Servo motor shaft, 100,000 a year. Stations in mm behind the mounting face:

- −30: tip. Output 14 h6, keyway for a 5 x 5 key, 20 long, open at the tip; M4 thread, 15 deep.
- 0.7 to 3.7: seal lip on 15.
- 5 to 16: bearing, bore 15, width 11, held axially both ways; a 15 x 1 circlip goes in front.
- 23 to 80: rotor core, bore 16, between two 2.5 thick rings, all pressed on from the rear. The core's tab, 2.96 wide and 0.7 high, lines up with the output keyway.
- 88 to 96: bearing, bore 12, pushed forward by a spring.
- 101.8 to 110.7: encoder hub, bore 6, drawn on by an M3 screw that enters 6.

Loads: 196 N radial at −15, 68 N axial either way, 3.82 N m peak, 5000 r/min. The encoder needs its end to run true.

Two bearings and an encoder must share one axis, so the shaft is turned from C45 bar and its four seats are ground in one holding, between centres. Each end has a 60° centre for this: the tip's is 4.6 mm across, the stub's 3.6 mm. The plain mouth of the stub's M3 hole would give the grinder's centre only an edge to bear on. The stub's centre is 0.5 mm deep down to the thread, so the screw, which enters 6 mm, still grips 5.5 mm of thread. Round it the end face keeps a ring 0.7 mm wide, on which the hub seats.

A 19 mm collar from 16 to 23 mm is the stop for both the front bearing and the rotor. Behind it every step gets smaller: 16.04 mm, knurled, for the core, then 15, 12 and 5.98 mm. Each piece therefore slides freely to its own seat.

The core's keyway is 3 mm wide and 0.9 mm deep, which leaves 0.2 mm under the tab. It runs on through the 15 mm neck, because the tab reaches in to radius 7.3 mm and couldn't pass otherwise. Both keyways lie on the same side and are milled in one holding.

Bending is greatest at the front bearing: 196 N x 25.5 mm = 5.0 N m, only 15 MPa on 15 mm. The circlip's groove, 14.3 mm across, sees about 14 MPa. The stub's M3 thread is 8 mm deep.

The part in CadQuery (millimetres):

```python
"""Shaft."""

from math import radians, tan
import cadquery as cq

COVER_AT = 96.7
LEAD_IN = 0.5
SPIGOT_L = 3.5
FRONT_BEARING, FRONT_BEARING_AT = (15, 21.4, 35, 11), 5  # 6202
REAR_BEARING, REAR_BEARING_AT = (12, 17.1, 28, 8), 88  # 6001
CIRCLIP_D = 14.3
CIRCLIP_GROOVE_W = 1.1
SHEET_T = 0.5
SHEETS = 104
STACK_AT = 25.5
STACK_L = SHEETS * SHEET_T
SHAFT_D, SHAFT_OUT, TIP_CHAMFER = 14, 30, 1
KEY_W, KEYWAY_L, KEYWAY_DEPTH = 5, 20, 3
END_THREAD, END_THREAD_L, CENTRE_D = 4, 15, 4.6
JOURNAL_AT, COLLAR_D, CORE_SEAT_D, CORE_GRIP, NECK_D = 0.3, 19, 16, 0.04, 15
CORE_KEY_W = 3
CORE_KEYWAY_DEPTH = 0.9
JOURNAL_END, STUB_D, STUB_PLAY, STUB_AT, STUB_THREAD_L, STUB_CENTRE_D = 96.5, 6, 0.02, 100.5, 8, 3.6
BALANCE_T = 2.5
ENCODER_AT = COVER_AT + SPIGOT_L
PLATE_T = 0.2
PLATE_RISE = 4
PAD_H = 0.8
HUB_FLOOR = 5.5
BODY_AT = ENCODER_AT + PLATE_RISE + PLATE_T + PAD_H
STUB_END = BODY_AT + HUB_FLOOR


def slope(depth, angle):
    return depth * tan(radians(angle))


def half_section(corners):
    """An outline of (radius, z), to be revolved about Z."""
    return cq.Workplane("XZ").polyline(corners).close()


def tapped(d, pitch, thread_l, depth, top, way):
    """Half the section of a blind tapped hole that enters at z = top and runs along way."""
    core = (d - pitch) / 2
    steps = [(0, 0), (d / 2, 0), (d / 2, thread_l), (core, thread_l), (core, depth), (0, depth + slope(core, 20))]
    return half_section([(r, top + way * z) for r, z in steps])


def shaft_profile():
    """(radius, station) from the tip to the encoder's end."""
    end, front, rear, seat = SHAFT_D / 2, FRONT_BEARING[0] / 2, REAR_BEARING[0] / 2, (CORE_SEAT_D + CORE_GRIP) / 2
    collar, stub, c = COLLAR_D / 2, (STUB_D - STUB_PLAY) / 2, LEAD_IN
    collar_at, seat_at, seat_end = FRONT_BEARING_AT + FRONT_BEARING[3], STACK_AT - BALANCE_T, STACK_AT + STACK_L + BALANCE_T + 1
    return [(end - TIP_CHAMFER, -SHAFT_OUT), (end, TIP_CHAMFER - SHAFT_OUT), (end, JOURNAL_AT), (front, JOURNAL_AT + 2 * c),
            (front, collar_at), (collar, collar_at), (collar, seat_at), (seat, seat_at), (seat, seat_end - 2 * c), (NECK_D / 2, seat_end),
            (NECK_D / 2, REAR_BEARING_AT), (rear, REAR_BEARING_AT), (rear, JOURNAL_END - c), (rear - c, JOURNAL_END), (stub, STUB_AT),
            (stub, STUB_END - c), (stub - c, STUB_END)]


shaft = half_section([(0, -SHAFT_OUT), *shaft_profile(), (0, STUB_END)]).revolve()

# the circlip's groove
shaft = shaft.cut(
    cq.Workplane("XZ")
    .moveTo(CIRCLIP_D / 2, FRONT_BEARING_AT - CIRCLIP_GROOVE_W)
    .rect(1, CIRCLIP_GROOVE_W, centered=False)
    .revolve()
)
shaft = shaft.cut(
    cq.Workplane("XZ")
    .workplane(offset=SHAFT_D / 2 - KEYWAY_DEPTH)
    .center(0, -SHAFT_OUT)
    .slot2D(2 * KEYWAY_L, KEY_W, 90)
    .extrude(KEYWAY_DEPTH)
)
# the core's keyway runs out through the neck
shaft = shaft.cut(
    cq.Workplane("XZ")
    .workplane(offset=CORE_SEAT_D / 2 - CORE_KEYWAY_DEPTH)
    .center(0, (STACK_AT + REAR_BEARING_AT) / 2)
    .slot2D(REAR_BEARING_AT - STACK_AT + CORE_KEY_W, CORE_KEY_W, 90)
    .extrude(2 * CORE_KEYWAY_DEPTH)
)
shaft = shaft.cut(
    half_section([(0, -SHAFT_OUT), (CENTRE_D / 2, -SHAFT_OUT), (0, slope(CENTRE_D / 2, 60) - SHAFT_OUT)]).revolve()
)
shaft = shaft.cut(tapped(END_THREAD, 0.7, END_THREAD_L, END_THREAD_L + 3, -SHAFT_OUT, 1).revolve())
# the stub's centre: the seats are ground between it and the tip's
shaft = shaft.cut(
    half_section([(0, STUB_END), (STUB_CENTRE_D / 2, STUB_END), (0, STUB_END - slope(STUB_CENTRE_D / 2, 60))]).revolve()
)
shaft = shaft.cut(tapped(3, 0.5, STUB_THREAD_L, STUB_THREAD_L + 2, STUB_END, -1).revolve())

result = shaft
```
